This gear turns the steered wheel of a driverless truck. It sits on the gearbox shaft of the steering motor and drives a ring gear with 96 teeth of module 2, 20° pressure angle and 20 face width. The centres are 114 apart.

The shaft hangs down. Below a 20 mm shoulder it is 14 in diameter and 23.5 long, with a 5 mm wide DIN 6885 key and an M5 thread in its end. The ring's teeth lie from 2 to 22 below the shoulder. A fixed guard leaves a bore of 45 round the gear.

Peak torque at the ring is 240 N m, rated torque 120. It turns both ways, often, in small corrections. We need 300 a year.

A centre distance of 114 with module 2 leaves 114 - 96 = 18 teeth, just enough to avoid undercut at 20°. The tip diameter is 40, inside the guard's 45.

At the peak the teeth carry 240/0.096 = 2,500 N. Over the ring's 20 mm face, with a form factor of 0.31, that is 2,500/(20 × 2 × 0.31) = 200 MPa at the root. The roots take this in unhardened C45, but the flanks do not. With 190 for steel on steel and 2.49 for 20° teeth, their pressure is 190 × 2.49 × √(2,500/(20 × 36) × 114/96) = 960 MPa at the peak and 680 at the rated torque; unhardened C45 lasts only up to about 600. So the gear's teeth are induction-hardened to at least 50 HRC, which lasts up to about 1,100. The hard layer takes in the roots and ends 1 to 2 under them, clear of the keyway. The ring's teeth, of the same steel, meet the same pressure, so the ring's designer is asked to have their flanks and roots induction-hardened to at least 50 HRC too. Flank wear is to be tested. The blank is turned, the keyway broached and the teeth hobbed, then hardened.

The gear is 24 wide, so it overlaps the ring by 2 on each side and small errors in height cost no contact. It is also 0.5 longer than the shaft, so a washer and screw in the shaft's end clamp the gear against the shoulder and not the shaft itself.

The keyway's corners lie 9.6 from the centre and leave 5.9 under the tooth roots. The teeth are cut 0.15 thin for backlash.

CAD program (CadQuery, mm):

```python
"""Pinion. z = 0 is its lower end; the shaft's shoulder meets its upper end, at z = 24."""

from math import acos, cos, degrees, pi, radians, sin, tan
import cadquery as cq

INPUT_D = 14
KEY_W = 5
KEY_OVER = 2.3
MODULE = 2
PINION_TEETH = 18
BACKLASH = 0.15
PINION_W = 24


def polar(r, angle, x=0, y=0):
    return x + r * cos(radians(angle)), y + r * sin(radians(angle))


def gear_outline(teeth):
    """Involute teeth of 20 degrees; one points along x."""
    pitch = MODULE * teeth / 2
    base, root, tip = pitch * cos(radians(20)), pitch - 1.25 * MODULE, pitch + MODULE
    involute = lambda r: tan(acos(min(base / r, 1))) - acos(min(base / r, 1))
    half = lambda r: degrees((pi * MODULE / 2 - BACKLASH) / (2 * pitch) + involute(pitch) - involute(r))
    low = max(base, root)
    mid = (low + tip) / 2
    step = 360 / teeth
    outline = cq.Workplane("XY").moveTo(*polar(root, -half(low)))
    for a in (k * step for k in range(teeth)):
        if low > root:
            outline = outline.lineTo(*polar(low, a - half(low)))
        outline = (
            outline.threePointArc(polar(mid, a - half(mid)), polar(tip, a - half(tip)))
            .threePointArc(polar(tip, a), polar(tip, a + half(tip)))
            .threePointArc(polar(mid, a + half(mid)), polar(low, a + half(low)))
        )
        if low > root:
            outline = outline.lineTo(*polar(root, a + half(low)))
        outline = outline.threePointArc(polar(root, a + step / 2), polar(root, a + step - half(low)))
    return outline.close()


pinion = (
    gear_outline(PINION_TEETH)
    .extrude(PINION_W)  # C45, flanks and roots induction-hardened to at least 50 HRC
    .faces(">Z")
    .workplane(origin=(0, 0, PINION_W))
    .hole(INPUT_D)
    .edges()
    .filter(lambda e: e.IsClosed())
    .chamfer(0.5)
    .cut(
        cq.Workplane("XY").box(INPUT_D / 2 + KEY_OVER, KEY_W, PINION_W, centered=(False, True, False))
    )  # DIN 6885
)

result = pinion
```
